One of two crossing blades in an air nipper that trims plastic sprues flush. Datum: the pivot, midway through the pair's 12 mm thickness.

- Both blades share a slot 12.1 mm wide and lap at the pivot.
- A rivet with a 9.98 mm neck is fixed in this blade; its end is flared and may not stand out of the slot.
- The edges meet on the centre line, 29 to 55 mm ahead of the pivot, in a plane leaning 30° to the nipper's axis. The moulding lies against that plane.
- Force at the edge's root: up to 1,770 N.
- A hard cone presses the tail inwards. Shut, it bears 54 mm behind the pivot, 7 mm off the centre line, at 12.5°; with the blade swung open 8.5°, at 18°.
- After the edges meet, the cone squeezes the tail by up to a further 0.44 mm. This must press the edges together.
- A spring 4.6 mm across and 14 mm long when shut pushes the tails apart 24 mm behind the pivot.
- 1,200 a year.

The leaning edge puts the tip's face 18 mm below the tail's, so cutting the blade from plate would waste most of it. It is forged in O1, then milled, hardened and ground.

The jaw is cranked 30°, with the edge in its outer, flush face. The 35° bevel lies on the inside and runs out in R3, and the jaw thins towards the tip. At the pivot half the thickness is cut away for the lap, with an R2 root, because the whole cutting moment passes there.

The tail's back is half round to nest in the cone, and crowned to R25 so that it bears cleanly from 18° to 12.5°. A pad at the tail's end stands 0.5 mm back from the centre line. The tail can then spring its 0.44 mm, and the force goes to the edges.

The 10 mm rivet hole is countersunk for the flare. A pocket 6 mm wide, with its floor 7 mm from the centre line, takes half the spring.

The model, in CadQuery:

```python
"""Rear blade."""

from math import cos, radians, sin, sqrt, tan
import cadquery as cq
from cadquery import Vector
from cadquery.selectors import NearestToPointSelector

BLADE = 12
JAW = 55
EDGE = 26
BEVEL, BEVEL_RUN_OUT = 35, 3  # on the inside of the crank
LAP, LAP_RECESS, LAP_ROOT, LAP_PLAY = 17, 19.5, 2, 0.02  # the whole cutting moment passes the lap's root
THROAT, THROAT_RAMP, THROAT_FILLET, RAMP_FILLET = 1.5, 3, 4, 6.5
JAW_WIDTH = 14
CRANK, CRANK_X = 30, -24  # the edges lie on the outside of the crank, so that the body rises clear of the moulding
JAW_NECK_X, JAW_NECK_RADIUS, JAW_TIP = -30, 16, 2.5  # the jaws' backs run straight to the neck, and thin toward the tip
TAIL, TAIL_TAPER, STOP_PAD = 60, 8, 7
TAIL_BEARING, TAIL_CROWN = (54, 7), 25  # where the crowned, half-round back bears in the cone
PAD_GAP = 0.5  # each pad stands back, so that the edges meet first and the tails spring to press them together
POCKET, POCKET_X, POCKET_FLOOR, POCKET_ROOT = 6, 24, 7, 0.5
RIVET_NECK = 10
RIVET_FLARE = 1
RIVET_SUNK = 0.2
CUTTING_ANGLE = 12.5


def leaning(angle):
    """Outward normal of a flank that falls toward +x at that angle."""
    return Vector(sin(radians(angle)), cos(radians(angle)))


CROWN_CENTRE = Vector(*TAIL_BEARING) - leaning(CUTTING_ANGLE) * TAIL_CROWN


def upright_edges(*points):
    """Selects the upright edges whose middles lie at the points."""
    first, second = (NearestToPointSelector((*p, 0)) for p in points)
    return first + second


BACK_NORMAL = leaning(TAIL_TAPER)
BACK_FORWARD = Vector(-BACK_NORMAL.y, BACK_NORMAL.x)
BACK_END = CROWN_CENTRE + BACK_NORMAL * TAIL_CROWN
BACK_OFFSET = BACK_END.dot(BACK_NORMAL)
BACK_START = BACK_NORMAL * BACK_OFFSET + BACK_FORWARD * sqrt(LAP ** 2 - BACK_OFFSET ** 2)
CROWN_END = (TAIL, CROWN_CENTRE.y + sqrt(TAIL_CROWN ** 2 - (TAIL - CROWN_CENTRE.x) ** 2))
CROWN_SWEEP = 30  # degrees over which the half-round follows the crown, out past the tail's end


def blade_plan():
    lap = sqrt(LAP ** 2 - THROAT ** 2)
    jaw_root, tail_root = (-lap, -THROAT), (lap, THROAT)
    edge_root, pad_root = (EDGE - JAW + THROAT_RAMP, -THROAT), (TAIL - STOP_PAD - THROAT_RAMP, THROAT)
    heel, shoulder = (sqrt(LAP ** 2 - JAW_WIDTH ** 2), -JAW_WIDTH), (JAW_WIDTH - JAW, -JAW_WIDTH)
    return (
        cq.Workplane("XY")
        .moveTo(*jaw_root)
        .lineTo(*edge_root)
        .lineTo(EDGE - JAW, 0)
        .lineTo(-JAW, 0)
        .radiusArc(shoulder, -JAW_WIDTH)
        .lineTo(*heel)
        .radiusArc(tail_root, -LAP)
        .lineTo(*pad_root)
        .lineTo(TAIL - STOP_PAD, PAD_GAP)
        .lineTo(TAIL, PAD_GAP)
        .lineTo(*CROWN_END)
        .radiusArc((BACK_END.x, BACK_END.y), -TAIL_CROWN)
        .lineTo(BACK_START.x, BACK_START.y)
        .radiusArc(jaw_root, -LAP)
        .close()
        .extrude(2 * BLADE, both=True)
        .edges(upright_edges(jaw_root, tail_root))
        .fillet(THROAT_FILLET)
        .edges(upright_edges(edge_root, pad_root))
        .fillet(RAMP_FILLET)
    )


def jaw_face(x):
    """Height of a jaw's flush face, in which its cutting edge lies."""
    return BLADE / 2 + (x - CRANK_X) * tan(radians(CRANK))


def blade_side():
    """A blade seen from its edge, in x and z."""
    half, start, end = BLADE / 2, -JAW - 1, TAIL + 1
    neck = (JAW_NECK_X, -half)
    return (
        cq.Workplane("XZ")
        .polyline([(start, jaw_face(start) - JAW_TIP), neck, (end, -half), (end, half), (CRANK_X, half), (start, jaw_face(start))])
        .close()
        .extrude(2 * LAP, both=True)
        .edges(NearestToPointSelector((JAW_NECK_X, 0, -half)))
        .fillet(JAW_NECK_RADIUS)
    )


def bevel_plane():
    """At the edge's root: x runs along the edge to the tip, y stands off the bevel, and z lies across the jaw."""
    along, off_face = Vector(-cos(radians(CRANK)), 0, -sin(radians(CRANK))), Vector(-sin(radians(CRANK)), 0, cos(radians(CRANK)))
    off_bevel = Vector(0, 1, 0) * sin(radians(BEVEL)) - off_face * cos(radians(BEVEL))
    return cq.Plane(origin=(EDGE - JAW, 0, jaw_face(EDGE - JAW)), xDir=along, normal=along.cross(off_bevel))


def bevel_section():
    """The bevel runs out in a radius, up to a wall that stands square to the blade."""
    wall = Vector(sin(radians(CRANK)), cos(radians(CRANK)) * cos(radians(BEVEL))).normalized()
    corner = Vector(-BEVEL_RUN_OUT * (1 + wall.x) / wall.y, 0)
    return (
        cq.Sketch()
        .polygon([corner, Vector(JAW, 0), corner + wall * JAW, corner])
        .vertices("<X")
        .fillet(BEVEL_RUN_OUT)
    )


def half_round_cutter():
    """Section of what is taken off the tail's back, where the crown begins."""
    half = BLADE / 2
    return (
        cq.Workplane(cq.Plane(origin=BACK_END, xDir=BACK_NORMAL, normal=BACK_FORWARD))
        .moveTo(-half, half)
        .threePointArc((0, 0), (-half, -half))
        .lineTo(-half, -BLADE)
        .lineTo(half, -BLADE)
        .lineTo(half, BLADE)
        .lineTo(-half, BLADE)
        .close()
    )


half = BLADE / 2
piece = blade_plan().intersect(blade_side())

# The tail's back is half round, to nest in the cone
piece = piece.cut(half_round_cutter().extrude(TAIL + LAP))
piece = piece.cut(half_round_cutter().revolve(CROWN_SWEEP, (-TAIL_CROWN, 0), (-TAIL_CROWN, 1)))

# Lap joint
recess = (
    cq.Workplane("XY", origin=(0, 0, -LAP_PLAY))
    .circle(LAP_RECESS)
    .extrude(BLADE)
    .faces("<Z")
    .edges()
    .fillet(LAP_ROOT)
)
piece = piece.cut(recess)

# Bevel of the cutting edge
bevel = cq.Workplane(bevel_plane()).placeSketch(bevel_section()).extrude(2 * JAW_WIDTH, both=True)
piece = piece.cut(bevel)

pocket = (
    cq.Workplane("XZ", origin=(POCKET_X, 0, 0))
    .circle(POCKET / 2)
    .extrude(-POCKET_FLOOR)
    .faces(">Y")
    .edges()
    .fillet(POCKET_ROOT)
)
piece = piece.cut(pocket)

rivet_mouth = cq.Workplane(cq.Plane(origin=(0, 0, -half), xDir=(1, 0, 0), normal=(0, 0, -1)))
piece = piece.copyWorkplane(rivet_mouth).cskHole(RIVET_NECK, RIVET_NECK + 2 * (RIVET_FLARE + RIVET_SUNK), 90)

result = piece.mirror("XZ")
```
